This is the robot's upper arm, between shoulder and elbow drives on parallel axes 1,290 mm apart. Measure outward from the end of the shoulder's hub. That hub is 220 mm across, with twelve M16 threads on a 168 mm circle. The elbow's hub ends 53 mm further out: 160 mm, twelve M12 on 124. Both hubs face outward, and round each a fixed housing comes within 9 mm of the hub's end. Screws go in from outside.

The cables run inside from hub to hub. Their access openings get flat covers, 236 mm across at 111 mm out and 188 mm at 159 mm, each with six M5 screws on circles of 219 and 171.

For zeroing, a sprung feeler on each housing drops into a notch in the arm's joint face, 174 mm from the shoulder's axis and 143 mm from the elbow's, on the line between them. Two earth leads are screwed on inside the shoulder with M6. The supply hose's clamp has an M8 stud and sits on the lower flank, 450 mm from the shoulder's axis and 88 mm out. At the ends of travel the flanks land on polyurethane buffers, 135 and 240 mm from the shoulder's axis and 220 mm short of the elbow's.

The shoulder gives 8,000 N m at peak, the elbow 3,060. Swinging the robot can twist the arm with 4,900. Stiffness matters more than mass. 400 a year; patterns are fine, dies aren't.

Bending, twist and cables all ask for one closed hollow box. Ductile iron gives stiffness cheaply, and a sand core makes the channel; the core rests in the openings at both hubs.

At mid-length the box is about 200 by 100 mm with 13 mm walls. Further out, where it is 182 mm high, 8,000 N m gives about 26 MPa on a square-cornered section. Twist adds about 12 MPa.

Each hub sits in a pilot 5 mm deep, which leaves 4 mm to the fixed housings. The bolt walls are 21 and 18 mm thick under the heads. With 80 kN per M16 and friction of 0.15, the shoulder joint holds 12 × 80 × 0.15 × 84 = 12,100 N m.

The openings under the covers are 201 and 153 mm wide. Screw heads reach 192 and 142 mm across, so they pass. Both joint faces look the same way and are milled in one holding, which keeps the axes parallel.

CAD program (CadQuery, mm):

```python
"""Link arm. x runs from the shoulder's axis to the elbow's. Outward is -y from the arm's plane, y = 0; the shoulder's hub ends at y = -77."""

import math
import cadquery as cq

METRIC = {5: (0.8, 5.5, 8.5, 4, 10), 6: (1, 6.6, 10, 5, 11), 12: (1.75, 13.5, 18, 10, 22), 16: (2, 17.5, 24, 14, 28)}

SHOULDER_UP = 575
LINK = 1290
STOCK = 4
NOTCH_L = 8
NOTCH_DEPTH = 1.5
A2_HUB_D, A3_HUB_D = 220, 160
A2_HUB_BOLTS = (168, 12, 16, 21)  # pitch circle, count, size, grip
A3_HUB_BOLTS = (124, 12, 12, 18)
A2_HUB_FACE, A3_HUB_FACE = -25 - 52, -88 - 42
BRACKET_EYE = 22
LINK_WALL, LINK_PARTING = 13, 165
SHOULDER_IN, SHOULDER_COVER, ELBOW_IN, ELBOW_COVER = 72, 188, 125, 236  # faces, out from the arm's plane
LINK_ROWS = [
    (-150, -150, 150, 46, 196), (40, -150, 146, 48, 198), (130, -144, 114, 64, 202), (240, -136, 94, 106, 210), (420, -126, 88, 122, 220),
    (640, -116, 86, 128, 228), (980, -100, 82, 131, 236), (1130, -104, 94, 122, 242), (1250, -118, 117, 108, 245), (LINK + 120, -120, 120, 108, 245)]
LINK_POWERS = (4, 5)
LINK_ENDS = (150, 120)
COVER_T = 4
SHOULDER_COVER_D = 236
ELBOW_COVER_D = 188
A2_NOTCH = 727 - SHOULDER_UP + BRACKET_EYE
A3_NOTCH = LINK - 121 - BRACKET_EYE
LINK_HOLDER = (450, -LINK_PARTING, -123)
LINK_FLAT = (24, 44)  # side-milled under it


def section(x, y0, y1, z0, z1, slope):
    """The outline across X at x. Powers: 2 an ellipse, 6 nearly square. Both halves lean in from the parting by slope, the draft."""
    y, half, edges = (y0 + y1) / 2, (y1 - y0) / 2, []
    for high, power in zip((z1 - LINK_PARTING, z0 - LINK_PARTING), LINK_POWERS):
        lean = min(slope * abs(high), 0.6 * half)
        turns = [k * math.pi / 400 for k in range(401)]
        rise = [abs(math.sin(t)) ** (2 / power) if 0 < k < 400 else 0 for k, t in enumerate(turns)]
        fine = [cq.Vector(x, y + (half - lean * r) * math.copysign(abs(math.cos(t)) ** (2 / power), math.cos(t)), LINK_PARTING + high * r)
                for t, r in zip(turns, rise)]
        run = [0]
        for a, b in zip(fine, fine[1:]):
            run.append(run[-1] + (b - a).Length)
        points = [fine[0]]
        for k in range(1, 12):
            s = run[-1] * k / 12
            i = max(j for j in range(400) if run[j] <= s)
            points.append(fine[i] + (fine[i + 1] - fine[i]) * ((s - run[i]) / (run[i + 1] - run[i])))
        points.append(fine[-1])
        ways = [cq.Vector(0, -lean, way * high).normalized() * (run[-1] / 12) for way in (1, -1)]
        edges.append(cq.Edge.makeSpline(points, tangents=ways, parameters=[float(k) for k in range(13)], scale=False))
    return cq.Wire.assembleEdges(edges)


def rounded(row, depth):
    """Rows that close an end over depth, as a barrel."""
    x, y0, y1, z0, z1 = row
    y, mid, out = (y0 + y1) / 2, LINK_PARTING, []
    for f in (0.12, 0.2, 0.3, 0.4, 0.5, 0.6, 0.7, 0.8, 0.87, 0.93, 0.97, 0.99, 1):
        fz = 1 - (1 - f) ** 4 * 1.3
        out.append((x + depth * (1 - math.sqrt(1 - f * f)), y + (y0 - y) * f, y + (y1 - y) * f, mid + (z0 - mid) * fz, mid + (z1 - mid) * fz))
    return out


def even(rows):
    """Rows at even steps, on curves that pass through the given ones and never overshoot them."""
    steps = [math.hypot(b[0] - a[0], max(abs(v - u) for u, v in zip(a[1:], b[1:]))) for a, b in zip(rows, rows[1:])]
    rates = [[(v - u) / h for u, v in zip(a, b)] for a, b, h in zip(rows, rows[1:], steps)]
    slopes = [rates[0], *([2 * p * q / (p + q) if p * q > 0 else 0 for p, q in zip(a, b)] for a, b in zip(rates, rates[1:])), rates[-1]]
    out, count = [], min(max(round(sum(steps) / 25), 14), 60)
    for i in range(count):
        s, k = i * sum(steps) / (count - 1), 0
        while k < len(steps) - 1 and s > steps[k]:
            s, k = s - steps[k], k + 1
        t, h = s / steps[k], steps[k]
        out.append([(1 + 2 * t) * (1 - t) ** 2 * a + t * (1 - t) ** 2 * h * p + t * t * (3 - 2 * t) * b + t * t * (t - 1) * h * q
                    for a, b, p, q in zip(rows[k], rows[k + 1], slopes[k], slopes[k + 1])])
    return out


def body(wall=0, draft=1.5):
    """A smooth solid through the link's rows; with wall, the room inside it."""
    rows = [(x, y0 + wall, y1 - wall, z0 + wall, z1 - wall) for x, y0, y1, z0, z1 in LINK_ROWS]
    start, end = LINK_ENDS
    rows = (rounded((rows[0][0] + wall, *rows[0][1:]), start - wall) + rows[1:-1]
            + rounded((rows[-1][0] - wall, *rows[-1][1:]), wall - end)[::-1])
    rows = even(rows)
    near = [(rows[max(k - 1, 0)], rows[min(k + 1, len(rows) - 1)]) for k in range(len(rows))]
    steep = [min(math.hypot(1, max(abs(b[1] - a[1]), abs(b[2] - a[2])) / (b[0] - a[0])), 4) for a, b in near]
    solid = cq.Solid.makeLoft([section(*r, math.tan(math.radians(draft)) * s) for r, s in zip(rows, steep)])
    return cq.Workplane(obj=solid.moved(cq.Location(cq.Plane.named("XZ"))))


def block(x0, x1, y0):
    """From y0 to the arm's plane."""
    return cq.Workplane("XY", origin=((x0 + x1) / 2, y0 / 2, 0)).box(x1 - x0, -y0, 400)


def drum(x, y, d, length):
    """A cylinder from y outward."""
    return cq.Workplane("XZ", origin=(x, y, 0)).circle(d / 2).extrude(length)


def ring(x, y, d, count):
    """Places on a pitch circle; they straddle the x axis."""
    return cq.Workplane("XZ", origin=(x, y, 0)).polarArray(d / 2, 180 / count, 360, count)


def pilot(x, y, d, depth=5, lead=1):
    """A hub's recess with its lead-in."""
    points = [(0, y), (d / 2 + lead, y), (d / 2, y - lead), (d / 2, y - depth), (0, y - depth)]
    return cq.Workplane("XY", origin=(x, 0, 0)).polyline(points).close().revolve(360, (0, 0, 0), (0, 1, 0))


def tapped(part, spots, size, grip, length):
    pitch = METRIC[size][0]
    thread = math.ceil(length - grip + 1.6 * pitch)
    drilled = math.ceil(thread + 2 * pitch)
    part = part.cut(spots.circle(size / 2).extrude(-thread))
    return part.cut(spots.circle((size - pitch) / 2).extrude(-drilled))


def notch(x, y):
    """A zeroing notch of 90 degrees along x."""
    wide, narrow = NOTCH_DEPTH + 1, 0.05
    return (
        cq.Workplane("XZ", origin=(x, y + 1, 0))
        .slot2D(NOTCH_L + 2 * wide, 2 * wide)
        .workplane(offset=wide - narrow)
        .slot2D(NOTCH_L + 2 * narrow, 2 * narrow)
        .loft(ruled=True)
    )


# A cast boss under the shoulder's notch
boss_y, boss_l = STOCK - 1 - SHOULDER_IN, 32 + STOCK - 1
boss = cq.Workplane(obj=cq.Solid.makeCone(
    18, 18 + boss_l * math.tan(math.radians(8)), boss_l, cq.Vector(A2_NOTCH, boss_y, 0), cq.Vector(0, -1, 0)
)).rotate((A2_NOTCH, 0, 0), (A2_NOTCH, 1, 0), 37)

casting = (
    body()
    .cut(block(-200, 400, STOCK - SHOULDER_IN))
    .cut(block(1000, 1500, STOCK - ELBOW_IN))
    .union(boss)
)

room = (
    body(LINK_WALL)
    .cut(block(-200, 400, -100))  # the hubs' bolt walls
    .cut(drum(LINK, 30 - ELBOW_IN, 290, 55))
)
for x, cover, d in ((0, SHOULDER_COVER, SHOULDER_COVER_D), (LINK, ELBOW_COVER, ELBOW_COVER_D)):
    room = room.cut(drum(x, 15 - cover, d + 16, 45))  # the rim under a cover
    room = room.union(drum(x, 20 - cover, d - 35, 40))

link = (
    casting.cut(room)
    .cut(block(-200, 400, -SHOULDER_IN))
    .cut(block(1000, 1500, -ELBOW_IN))
    .cut(pilot(0, -SHOULDER_IN, A2_HUB_D))
    .cut(pilot(LINK, -ELBOW_IN, A3_HUB_D))
    .cut(drum(0, -SHOULDER_COVER, SHOULDER_COVER_D + 2, 18))
    .cut(drum(LINK, -ELBOW_COVER, ELBOW_COVER_D + 2, 12))
)

for x, y, (circle, count, size, grip) in ((0, A2_HUB_FACE, A2_HUB_BOLTS), (LINK, A3_HUB_FACE, A3_HUB_BOLTS)):
    link = link.cut(ring(x, y, circle, count).circle(METRIC[size][1] / 2).extrude(grip))
    link = link.cut(drum(x, y - grip, circle + METRIC[size][4], 2 * STOCK))

link = tapped(link, ring(0, -SHOULDER_COVER, SHOULDER_COVER_D - 17, 6), 5, COVER_T, 12)
link = tapped(link, ring(LINK, -ELBOW_COVER, ELBOW_COVER_D - 17, 6), 5, COVER_T, 12)
earths = cq.Workplane("XZ", origin=(-40, A2_HUB_FACE - A2_HUB_BOLTS[3], 0)).pushPoints([(0, 12), (0, -12)])
link = tapped(link, earths, 6, 1.6, 8)

holder_x, holder_y, holder_z = LINK_HOLDER
flat = (
    cq.Workplane("XZ", origin=(holder_x, holder_y + 14, holder_z - 10))
    .slot2D(LINK_FLAT[0] + 20, 20)
    .extrude(LINK_FLAT[1])
)
holder = cq.Workplane("XY", origin=LINK_HOLDER).circle(8 / 2).extrude(LINK_WALL + 2)

link = (
    link.cut(flat)
    .cut(holder)
    .cut(notch(A2_NOTCH, -SHOULDER_IN))
    .cut(notch(A3_NOTCH, -ELBOW_IN))
)

result = link
```
